Outer skin for the lid of a delivery robot's hold; 2,000 a year. An inner panel already carries the hinges, latch striker and actuator. The skin is bonded onto the panel's ribs, sheds the rain and has to glow along its edge.

From the point of the deck above the middle of the wheelbase, x forward along the deck, z up from it, in mm:
- The deck below reaches x = −355 to 339 and y = ±255, with corners of 50. A curb 5 high round the hold's mouth meets a seal under the panel.
- The panel's ribs end at z = 24.5. Its plate lies about 4.5 inside the lid's edge.
- A light strip, 8 high, stands on the panel from z = 13 to 21, with its face 8 inside the deck's edge at the front and sides.
- A sensor mast rises behind x = −171, within y = ±108; the plate at its back and top is wider, ±110. The lid must pass it when it opens.
- Hinges 60 wide at y = ±150 turn about x = −356, z = 5, with knuckles 10 across.
- Sun, rain, hail and bags dropped on top.

The edge has to glow and the top has to take knocks, which points to opal polycarbonate with UV stabiliser. It spreads the strip's light and is much tougher than acrylic.

The skin is a shallow tray, 3.5 mm thick. Its outside top is at z = 28, so the inside rests on the ribs at 24.5. The skirt reaches down to 1.5 mm above the deck and stands 1 mm outside it, except at the mast, so most of the water runs off outside the joint. A drop can still bridge the 1.5 mm gap and creep in; the curb and seal round the hold have to stop it.

A notch at the rear lets the mast through. Its front is at x = −166 and its sides at y = ±112, which leaves 5 mm in front of the mast, 4 mm beside its housing and 2 mm beside its plate. The rear skirt is cut away over 62 mm at each hinge, up to z = 10.5, because the knuckles turn there.

The top edge is rounded at 5 mm outside and 1.5 mm inside, which keeps the wall even. The skirt has 2° of draft, and the notch and hinge cuts open the same way, so the mould needs no slides.

The model, in CadQuery:

```python
"""Lid. Opal polycarbonate, so that the strip behind its skirt shines through; the rear skirt is cut back for the hinges' knuckles."""

import cadquery as cq

TUB_REAR = -355
TUB_FRONT = 339
TUB_Y = 255
TUB_CORNER = 50
LID_GAP = 1.5
LID_TOP = 28
LID_T = 3.5
LID_OVER = 1
LID_EDGE_R = 5
NOTCH_X = -166
NOTCH_Y = 112
NOTCH_R = 18
NOTCH_MOUTH_R = 7
LEAF_T = 5
HINGE_Y = 150
HINGE_W = 60
HINGE_X, PANEL_Z = TUB_REAR - LID_OVER, 2 * LEAF_T


def lid_plan():
    """The lid's outline at the foot of its skirt, with the notch at the rear."""
    front, side, r = TUB_FRONT + LID_OVER, TUB_Y + LID_OVER, TUB_CORNER + LID_OVER
    n, m = NOTCH_R, NOTCH_MOUTH_R
    return (
        cq.Workplane("XY", origin=(0, 0, LID_GAP))
        .moveTo(HINGE_X + r, -side)
        .lineTo(front - r, -side)
        .tangentArcPoint((r, r))
        .lineTo(front, side - r)
        .tangentArcPoint((-r, r))
        .lineTo(HINGE_X + r, side)
        .tangentArcPoint((-r, -r))
        .lineTo(HINGE_X, NOTCH_Y + m)
        .tangentArcPoint((m, -m))
        .lineTo(NOTCH_X - n, NOTCH_Y)
        .tangentArcPoint((n, -n))
        .lineTo(NOTCH_X, -NOTCH_Y + n)
        .tangentArcPoint((-n, -n))
        .lineTo(HINGE_X + m, -NOTCH_Y)
        .tangentArcPoint((-m, -m))
        .lineTo(HINGE_X, -side + r)
        .tangentArcPoint((r, -r))
        .close()
    )


body = lid_plan().extrude(LID_TOP - LID_GAP, taper=2).faces(">Z").edges().fillet(LID_EDGE_R)

room = (
    lid_plan()
    .offset2D(-LID_T)
    .extrude(LID_TOP - LID_T - LID_GAP, taper=2)
    .faces(">Z")
    .edges()
    .fillet(LID_EDGE_R - LID_T)
)

half = HINGE_W / 2 + 1
knuckles = (
    cq.Workplane("XY", origin=(HINGE_X + 3, 0, LID_GAP))
    .pushPoints([(0, HINGE_Y), (0, -HINGE_Y)])
    .rect(10, 2 * half)
    .extrude(PANEL_Z + 0.5 - LID_GAP, taper=3)
)

result = body.cut(room).cut(knuckles)
```
